- The last long link of a 5 kg welding robot; it holds two wrist motors, their belts and the wrist. 400 a year.
- Datum: wrist centre; x forward along the roll axis, y along the bend axis, mm.
- Rear: a plate at x −220 with a 54 spigot, M5 holes on an 80 × 82 rectangle and a 4 mm dowel that stands out 5 mm at y 18, z 31.2.
- Bend reducer: 80 flange seating at y −39, M3 on a 74 circle; its 64 output points to +y.
- Wrist: everything beyond y −32. From 46 off the bend axis it widens to a 79 diameter collar, which reaches y −39.5. Its 77 diameter end reaches 86 from the bend axis and swings ±120°.
- Motors: 40 square, 88 long, axes at x −108.5 and −162, faces at y −37 and −44, bodies towards +y. Their carriers, 76 × 44, slide ±1 along x.
- Belts run at y −51 and −64.5.
- Leads enter from the rear.
- Load: 5 kg, centred 195 ahead of the datum and up to 80 off the roll axis, at any roll angle.

The wrist takes all the room beyond y −32, so I carry it on one cheek and let the reducer's own bearing take the moment. A second cheek would widen the link and add a bearing.

Behind the wrist the link becomes a box round the motors. It ends at x −78, because the wrist's tool end sweeps back to x −75.7 at 120°.

The cheek is 13 mm thick, with a 7 mm pocket for the belt. Rolled on its side, the link bends there with about 15 N m, roughly 10 MPa, so stiffness and the seats decide the thickness. A boss brings it to 21 mm round the reducer, with 6 mm behind the flange. Outside the boss the wrist's collar passes 1.5 mm clear of the cheek, which therefore can't grow inwards.

A356 is sand cast over one core, cheek up; the box's side, front and far walls are about 5 to 7 mm, the rear one is 14 mm, and the near one is 25 mm, milled to 15 and 8 mm under the carriers. Belts and carriers are reached from the near side and motors from the far side, so both faces are open and milled flat for covers.

CAD program (build123d, mm):

```python
"""Forearm. The origin lies on the roll axis, 390 behind the wrist centre: take 390 from x to get the brief's x."""

import math
from functools import cache
from typing import NamedTuple
from build123d import *

FRONT, BACK, FAR, NEAR, UP, DOWN = (1, 0, 0), (-1, 0, 0), (0, 1, 0), (0, -1, 0), (0, 0, 1), (0, 0, -1)
FOREARM_LENGTH = 390
ZERO_D = 4
ZERO_DEPTH = 6
STOCK = 3  # left on a casting where it is machined
DRAFT = math.tan(math.radians(1.2))
LEAD_IN = 0.5
LIGHT_GRIP = 0.008
DOWEL_PLAY = 0.1
PITCH = {3: 0.5, 4: 0.7, 5: 0.8, 6: 1, 8: 1.25, 16: 2}
CLEARANCE = {3: 3.4, 4: 4.5, 5: 5.5, 6: 6.6, 8: 9, 16: 17.5}
COUNTERBORE = {3: 6.5, 4: 8, 5: 10, 6: 11, 8: 15, 16: 33}
SMALL_BEARING = (8, 19, 6)
JOINT_WALL = 8
FORK_HALF = 60
BULKHEAD = 6
SLEEVE_CIRCLE = 72
END_PLATE_X, FOREARM_X, FOREARM_BOX_X = 162, 170, 312
FOREARM_HALF, FOREARM_NEAR, FOREARM_FAR, FOREARM_WALL = 51, -54, 48, 5
NOSE_R, NOSE_IN, NOSE_BOSS_R, NOSE_BOSS_Y, WAIST_X = 47, -41, 45, -33, (296, 334)
BELT_RIM = 6
BELT_SCREWS = [*((x, s * z) for x, z in ((190, 41), (243, 45), (328, 41)) for s in (-1, 1)), (437, 0)]
MOTOR_COVER_X = (190, 310)
J5_FACE_Y, J5_MOTOR_Y, J6_MOTOR_Y, J5_CENTRES, J6_CENTRES = -47, -37, -44, 108.5, 162
WRIST_PLATE = (44, 76, 5)
SPACER_H = 12


class Reducer(NamedTuple):
    """A strain-wave unit with a crossed-roller output bearing; lengths run from its input face."""
    d: float
    flange: float
    circle: float
    screw: int
    screws: int
    output: float
    length: float
    output_circle: float
    output_screw: int
    output_screws: int
    boss: float
    boss_length: float
    shaft: float
    bore: float
    shaft_length: float
    hollow: bool = False


HOLLOW_17 = Reducer(80, 8, 74, 3, 8, 64, 30, 54, 3, 8, 0, 0, 25, SMALL_BEARING[1] - LIGHT_GRIP, 13.5, True)


def at(x, y, z, way=UP, across=None):
    """A frame at a point, with its z along way and its x along across."""
    return Plane((x, y, z), x_dir=across or (FAR if way[0] else FRONT), z_dir=way).location


def ring(frame, circle, count, start=0):
    return [frame * Rot(0, 0, start + 360 * k / count) * Pos(circle / 2, 0, 0) for k in range(count)]


def side(y):
    """The sketch plane of a side view at y: x to the right, z up, looking from the near side."""
    return Plane.XZ.offset(-y)


def oblong(x0, x1, y0, y1, r=0):
    return [(x0, y0, r), (x1, y0, r), (x1, y1, r), (x0, y1, r)]


def turns(corners):
    """Each corner (x, y, radius) of an outline, with the directions in and out."""
    points = [Vector(c[:2]) for c in corners]
    for k, (p, c) in enumerate(zip(points, corners)):
        yield p, (p - points[k - 1]).normalized(), (points[(k + 1) % len(points)] - p).normalized(), sum(c[2:])


def inset(corners, by):
    """An anticlockwise outline moved inwards."""
    moved = []
    for p, a, b, r in turns(corners):
        q = p + Vector(-a.Y - b.Y, a.X + b.X) * (by / (1 + a.dot(b)))
        moved.append((q.X, q.Y, r and max(r - math.copysign(1, a.cross(b).Z) * by, 1)))
    return moved


def outline(plane, corners):
    """A sketch of straight lines with rounded corners."""
    arcs = []
    for p, a, b, r in turns(corners):
        half = math.radians(a.get_angle(b)) / 2
        arcs.append((p - a * r * math.tan(half), p + (b - a).normalized() * r * (1 / math.cos(half) - 1), p + b * r * math.tan(half)) if r else (p,))
    with BuildSketch(plane) as sketch:
        with BuildLine():
            for before, arc in zip(arcs[-1:] + arcs, arcs):
                if (arc[0] - before[-1]).length > 1e-5:
                    Line(before[-1], arc[0])
                if len(arc) > 1:
                    ThreePointArc(*arc)
        make_face()
    return sketch.sketch


def tapered(plane, corners, *levels):
    """Sections for a loft: the outline at each (height, inset)."""
    return [outline(plane.offset(height), inset(corners, by)) for height, by in levels]


def half_section(frame, profile):
    """The sketch (radius, height, corner radius) and the axis for a revolve about a frame's z."""
    plane = Plane(frame)
    return outline(Plane(plane.origin, x_dir=plane.x_dir, z_dir=-plane.y_dir), profile), Axis(plane.origin, plane.z_dir)


def post(frame, r, length, edge=0, draft=0):
    """The half section of a round boss that stands on a frame."""
    return half_section(frame, [(0, 0), (r, 0), (r - length * draft, length, edge), (0, length)])


class Cut(NamedTuple):
    """A machined feature at each of spots, from top down to bottom along the spot's z.
    kind: drill, tap, ream, fit, bore (a fit with a lead-in), groove, seat (a plain round), pocket or face (size; d is twice the corner radius).
    cored: the diameter that is open before it is cut."""
    kind: str
    spots: list
    d: float
    top: float
    bottom: float
    size: tuple = ()
    cored: float = 0


class Bolts(NamedTuple):
    """Socket screws: each spot lies on the tapped face, with its z towards the head."""
    spots: list
    d: int
    length: int
    grip: float

    def seen_from(self, frame):
        return self._replace(spots=[frame.inverse() * spot for spot in self.spots])

    def tapped(self, through=0):
        return Cut("tap", self.spots, self.d, 0, -(through or self.length - self.grip) - 2.5 * PITCH[self.d])

    def passing(self, high=0):
        return Cut("drill", self.spots, CLEARANCE[self.d], high or self.grip, -LEAD_IN)

    def sunk(self, deep):
        return Cut("seat", self.spots, COUNTERBORE[self.d], self.grip + deep, self.grip)

    def seats(self):
        return [spot * Pos(0, 0, self.grip) for spot in self.spots]

    def on_washer(self, washer):
        return self._replace(grip=self.grip + washer[2])


class Dowel(NamedTuple):
    """An ISO 2338 pin that clocks a flange: it is pressed deep into the face at spot, and stands out along the spot's z."""
    spot: Location
    d: int
    length: int
    deep: int

    def seen_from(self, frame):
        return self._replace(spot=frame.inverse() * self.spot)

    def turned_over(self):
        return self._replace(spot=self.spot * FLIP)

    def reamed(self):
        return Cut("ream", [self.spot], self.d, 0, -self.deep)

    def passing(self, high):
        return Cut("drill", [self.spot], self.d + DOWEL_PLAY, high, -LEAD_IN)


def faced(frame, length, width):
    return Cut("face", [frame], 0, 2 * STOCK, 0, (length, width))


def zero_notch(spot, length=8):
    """A notch along x, out through a rim."""
    return Cut("pocket", [spot], ZERO_D - 0.5, 0, -ZERO_DEPTH / 2, (length, ZERO_D))


def machine(cuts):
    """Takes holes, seats, pockets and faces out of the part that is being built."""
    for cut in cuts:
        r = cut.d / 2
        with BuildPart(mode=Mode.PRIVATE) as tool:
            if cut.size:
                x, y = cut.size[0] / 2, cut.size[1] / 2
                extrude(outline(Plane.XY.offset(cut.bottom), oblong(-x, x, -y, y, r)), cut.top - cut.bottom)
            elif cut.kind == "tap":
                core, floor = r - PITCH[cut.d] / 2, cut.bottom - 2 * PITCH[cut.d]
                revolve(*half_section(ORIGIN, [(0, floor), (core, floor), (core, cut.bottom), (r, cut.bottom), (r, cut.top), (0, cut.top)]))
            elif cut.kind == "bore":
                revolve(*half_section(ORIGIN, [(0, cut.bottom), (r, cut.bottom), (r, cut.top - LEAD_IN), (r + LEAD_IN, cut.top), (0, cut.top)]))
            else:
                revolve(*half_section(ORIGIN, oblong(cut.cored / 2 * (cut.kind == "groove"), r, cut.bottom, cut.top)))
        add([spot * tool.part for spot in cut.spots], mode=Mode.SUBTRACT)


ORIGIN, FLIP = Location(), Rot(180, 0, 0)
END_PLATE = at(END_PLATE_X, 0, 0, FRONT)
J5_UNIT = at(FOREARM_LENGTH, J5_FACE_Y, 0, FAR)
J5_MOTOR = at(FOREARM_LENGTH - J5_CENTRES, J5_MOTOR_Y, 0, NEAR, DOWN)
J6_MOTOR = at(FOREARM_LENGTH - J6_CENTRES, J6_MOTOR_Y, 0, NEAR, UP)
FOREARM_CLIP = at(FOREARM_LENGTH - J6_CENTRES, J5_MOTOR_Y + JOINT_WALL + SPACER_H, -37.5, FAR, BACK)


def housing_bolts(unit, frame, length, more=0):
    return Bolts(ring(frame * Pos(0, 0, -more), unit.circle, unit.screws), unit.screw, length, unit.flange + more)


def dowel_among(bolts, k, *sizes):
    """A dowel on a bolt circle, half a pitch on from screw k."""
    spot, count = bolts.spots[k], len(bolts.spots)
    r = (spot.position - bolts.spots[k - count // 2].position).length / 2
    return Dowel(spot * Pos(-r, 0, 0) * Rot(0, 0, 180 / count) * Pos(r, 0, 0), *sizes)


def grid(frame, length, width):
    return [frame * Pos(sx * length / 2, sy * width / 2, 0) for sx in (-1, 1) for sy in (-1, 1)]


def spacer_thread(clip, through=0):
    return Bolts([clip * Pos(0, 0, -SPACER_H)], 4, 6, 0).tapped(through)


WRIST_PLATE_SCREWS = (68, 30)
SLEEVE_BOLTS = Bolts(ring(END_PLATE, SLEEVE_CIRCLE, 6, 30), 4, 12, 3.5)
END_BOLTS = Bolts(grid(at(FOREARM_X, 0, 0, BACK), 80, 82), 5, 16, FOREARM_X - END_PLATE_X)
J5_HOUSING_BOLTS = housing_bolts(HOLLOW_17, J5_UNIT * Pos(0, 0, HOLLOW_17.flange) * FLIP, 14)
J5_PLATE_BOLTS, J6_PLATE_BOLTS = (Bolts(grid(frame, *WRIST_PLATE_SCREWS), 3, 12, WRIST_PLATE[2]) for frame in (J5_MOTOR, J6_MOTOR))
BELT_COVER = at(0, FOREARM_NEAR, 0, NEAR)
BELT_COVER_BOLTS = Bolts([BELT_COVER * Pos(x, z, 0) for x, z in BELT_SCREWS], 4, 12, BELT_RIM)
NOSE_PLUG = Bolts([at(349, (FOREARM_NEAR + NOSE_IN) / 2, -NOSE_R + 0.1, DOWN)], 4, 5, 0)
MOTOR_COVER = at(sum(MOTOR_COVER_X) / 2, FOREARM_FAR, 0, FAR)
MOTOR_COVER_BOLTS = Bolts(grid(MOTOR_COVER, 106, 84), 4, 12, 5)
SLEEVE_DOWEL = dowel_among(SLEEVE_BOLTS, 0, 4, 20, 7)


def forearm_side(start, corner=0):
    """The forearm from the side: a box that narrows to the round nose."""
    lower = [(start, -FOREARM_HALF, corner), (WAIST_X[0], -FOREARM_HALF, 60), (WAIST_X[1], -NOSE_R, 60), (FOREARM_LENGTH + NOSE_R, -NOSE_R, NOSE_R)]
    return lower + [(x, -z, r) for x, z, r in reversed(lower)]


@cache
def forearm_skin():
    parting = side(FOREARM_NEAR - STOCK)
    nose, box = NOSE_IN - FOREARM_NEAR + STOCK, FOREARM_FAR - FOREARM_NEAR + 2 * STOCK
    with BuildPart() as skin:
        loft(tapered(parting, forearm_side(FOREARM_X - 5), (0, 0), (-box, box * DRAFT)), ruled=True)
        # the wrist hangs on the near cheek alone
        beyond = FOREARM_LENGTH + 2 * NOSE_R
        extrude(outline(Plane.XY, [(FOREARM_BOX_X + 1, NOSE_IN, 5), (beyond, NOSE_IN), (beyond, FORK_HALF), (FOREARM_BOX_X - 1.5, FORK_HALF)]), FORK_HALF, both=True, mode=Mode.SUBTRACT)
        revolve(*post(at(FOREARM_LENGTH, NOSE_IN, 0, FAR), NOSE_BOSS_R, NOSE_BOSS_Y - NOSE_IN + 2, 1, DRAFT))
        revolve(*post(at(BELT_SCREWS[-1][0], FOREARM_NEAR - STOCK, 0, FAR), 7, nose - 1, 2, DRAFT))
        # rounded corners behind the motor cover
        for s in (-1, 1):
            corner = [(FOREARM_FAR - 20, s * FOREARM_HALF), (FOREARM_FAR, s * (FOREARM_HALF - 3), 14), (FOREARM_FAR, -s), (FORK_HALF, -s), (FORK_HALF, s * FORK_HALF)]
            extrude(outline(Plane.YZ.offset(MOTOR_COVER_X[0]), corner), 40, dir=BACK, mode=Mode.SUBTRACT)
    return skin.part


@cache
def forearm_core():
    inner, floor = FOREARM_HALF - FOREARM_WALL - 2, J5_MOTOR_Y + JOINT_WALL
    with BuildPart() as core:
        extrude(outline(side(floor), oblong(FOREARM_X + 14, FOREARM_BOX_X - 7, -inner, inner, 5)), floor - FOREARM_FAR + FOREARM_WALL + 2)
        fillet(core.edges().group_by(Axis.Y)[0], 3)
        extrude(outline(side(0), oblong(MOTOR_COVER_X[0] + 7, FOREARM_BOX_X - 8, 1 - inner, inner - 1, 4)), -FOREARM_FAR - 2 * STOCK)
        for spot in MOTOR_COVER_BOLTS.spots:
            revolve(*post(spot * Pos(0, 0, 10) * FLIP, 5.5, 24, 2), mode=Mode.SUBTRACT)
        revolve(*post(at(FOREARM_X - 8, 0, 0, FRONT), 24, 26))
    return core.part


FOREARM_PILOT = 54
FOREARM_CUTS = [
    faced(BELT_COVER * Pos(305, 0, 0), 286, 116), faced(MOTOR_COVER, 130, 106), faced(at(FOREARM_X, -3, 0, BACK), 114, 108),
    Cut("bore", [at(FOREARM_X, 0, 0, BACK)], FOREARM_PILOT, 0, -15, cored=48), Cut("drill", [SLEEVE_DOWEL.spot * Pos(0, 0, FOREARM_X - END_PLATE_X) * FLIP], SLEEVE_DOWEL.d + DOWEL_PLAY, 0, -SLEEVE_DOWEL.deep),
    Cut("bore", [at(FOREARM_LENGTH, FOREARM_NEAR, 0, NEAR)], HOLLOW_17.d, 0, FOREARM_NEAR - J5_FACE_Y - HOLLOW_17.flange),
    Cut("seat", [at(FOREARM_LENGTH, NOSE_BOSS_Y, 0, NEAR)], HOLLOW_17.output + 2, BULKHEAD, -STOCK),
    Cut("seat", [at(FOREARM_LENGTH, NOSE_BOSS_Y, 0, FAR)], 2 * NOSE_BOSS_R + 2, STOCK, 0, cored=HOLLOW_17.output),
    Cut("pocket", [at(328, J5_FACE_Y, 0, NEAR)], 12, J5_FACE_Y - FOREARM_NEAR, 0, (76, 44)),
    *(Cut("pocket", [frame], 8, y - FOREARM_NEAR, 0, (WRIST_PLATE[1] + 2, WRIST_PLATE[0] + 4)) for frame, y in ((J5_MOTOR, J5_MOTOR_Y), (J6_MOTOR, J6_MOTOR_Y))),
    *(Cut("pocket", [frame], 8, 0, y - J5_MOTOR_Y - JOINT_WALL - 1, size) for frame, y in ((J5_MOTOR, J5_MOTOR_Y), (J6_MOTOR, J6_MOTOR_Y)) for size in ((42, 44), (59, 18))),
    zero_notch(at(FOREARM_LENGTH - NOSE_BOSS_R, NOSE_BOSS_Y, 0, FAR), 10), spacer_thread(FOREARM_CLIP), NOSE_PLUG.tapped(),
    J5_PLATE_BOLTS.tapped(JOINT_WALL), J6_PLATE_BOLTS.tapped(), J5_HOUSING_BOLTS.tapped(), END_BOLTS.tapped(), BELT_COVER_BOLTS.tapped(), MOTOR_COVER_BOLTS.tapped()]

with BuildPart() as forearm:
    add(forearm_skin())
    add(forearm_core(), mode=Mode.SUBTRACT)
    machine(FOREARM_CUTS)

result = forearm.part
```
